Design the holder that lifts the end of a flat cable band on a robot's travelling head.

Take as datum the middle between two M3 threads, 10 mm apart, in the head plate's vertical rear face: x right, y back, z up. The plate ends 5 mm above them.

The band is 16.8 mm wide and 2.8 mm thick, and covers x -33 to -16.2. It must lie at z 46 and be held by a clip with an M3 screw at x -9.7, y 16. From there it runs forward, and rolls down at 22 mm radius into a tray whose floor is at z 2. The tray's walls, x -47 to -14, rise to z 7 and pass underneath as the head travels 300 mm.

The band rubs wherever it leaves the holder. Its pull is a few newtons at most. One per machine, 150 machines a year.

The band has to be carried 44 mm above its tray, twice the 22 mm loop radius, and to the left of the only place where I can screw anything on. With a few newtons of load, 1.5 mm sheet steel is enough, laser cut and bent once.

A 20 mm wide stem stands on the two screws. At the top it grows an arm to the left, 8 mm high below the fold at its end and deeper toward the stem, where it bends most. Its underside stays well above the tray's walls.

The shelf is folded backward from the arm's top edge and reaches y 21, which leaves room for the clip and its pressed-in M3 nut. Folding it this way matters: the band leaves forward over the outside of the bend, a 3 mm radius, and not over a cut edge. The piece is tumbled before zinc plating, since the band lies only 1 mm from the shelf's cut left edge.

The part in CadQuery (millimetres):

```python
"""Y cable mast. The brief's datum, the middle between the two threads, lies at x -1, y 36, z 69 here; the axes point the same way."""

import math
import cadquery as cq

CLEARANCE = {3: 3.4, 4: 4.5, 5: 5.5, 6: 6.6}
CLINCH_HOLE = {3: 4.2, 4: 5.4, 5: 6.4}


def row(first, pitch, count):
    return [first + k * pitch for k in range(count)]


BLOCKS = {9: (39.9, 20, 10, 2, 16, 15), 12: (45.4, 27, 13, 3, 20, 20), 15: (58.8, 32, 16, 4, 25, 25)}  # MGN-H block: length, width, height, gap, holes
PANEL_T = 1.5
SEAT = 1
Y_BEAM_Z = (20, 70)
RACK_Y = (12, 20)
Z_RAIL_Y = RACK_Y[1] - SEAT
Z_PLATE_Y = row(Z_RAIL_Y + BLOCKS[9][2] - SEAT, 8, 2)
Z_PLATE_HEAD = -12
CORE_PITCH = 2.8
Y_CORES = 6
CLIP_EAR = 6.5
LOOP_R = 22
Y_TRAY_T = 1
Y_BAND_X = -34
Y_MAST_TOP, Y_MAST_SCREWS = Y_BEAM_Z[1] + Y_TRAY_T + 2 * LOOP_R, [(-6, 69), (4, 69)]
CLIP_SCREW = (Y_BAND_X + Y_CORES * CORE_PITCH + CLIP_EAR, 52)


def flange(start, end, y, z, length, t):
    """Folds a leg of that straight length to the back off the top edge of a sheet; the inside radius is t."""
    bend_y, s = y + 2 * t, math.sqrt(0.5)
    return (
        cq.Workplane("YZ", origin=(start, 0, 0))
        .moveTo(y, z)
        .threePointArc((bend_y - 2 * t * s, z + 2 * t * s), (bend_y, z + 2 * t))
        .lineTo(bend_y + length, z + 2 * t)
        .lineTo(bend_y + length, z + t)
        .lineTo(bend_y, z + t)
        .threePointArc((bend_y - t * s, z + t * s), (y + t, z))
        .close()
        .extrude(end - start)
    )


t, face, foot = PANEL_T, Z_PLATE_Y[1], Y_MAST_SCREWS[0][1] - 4.5
left, stem, right, top = Y_BAND_X - 1, Z_PLATE_HEAD + 1, 9, Y_MAST_TOP - 2 * t

front = cq.Workplane("XZ", origin=(0, face, 0))
mast = (
    front
    .polyline([(stem, foot), (right, foot), (right, top), (left, top), (left, top - 8), (stem, top - 22)])
    .close()
    .extrude(-t)
    .union(flange(left, right, face, top, 18, t))
    .copyWorkplane(front)
    .pushPoints(Y_MAST_SCREWS)
    .circle(CLEARANCE[3] / 2)
    .cutBlind(-t)
    .copyWorkplane(cq.Workplane("XY", origin=(0, 0, Y_MAST_TOP)))
    .pushPoints([CLIP_SCREW])
    .circle(CLINCH_HOLE[3] / 2)
    .cutBlind(-t)
)

result = mast
```
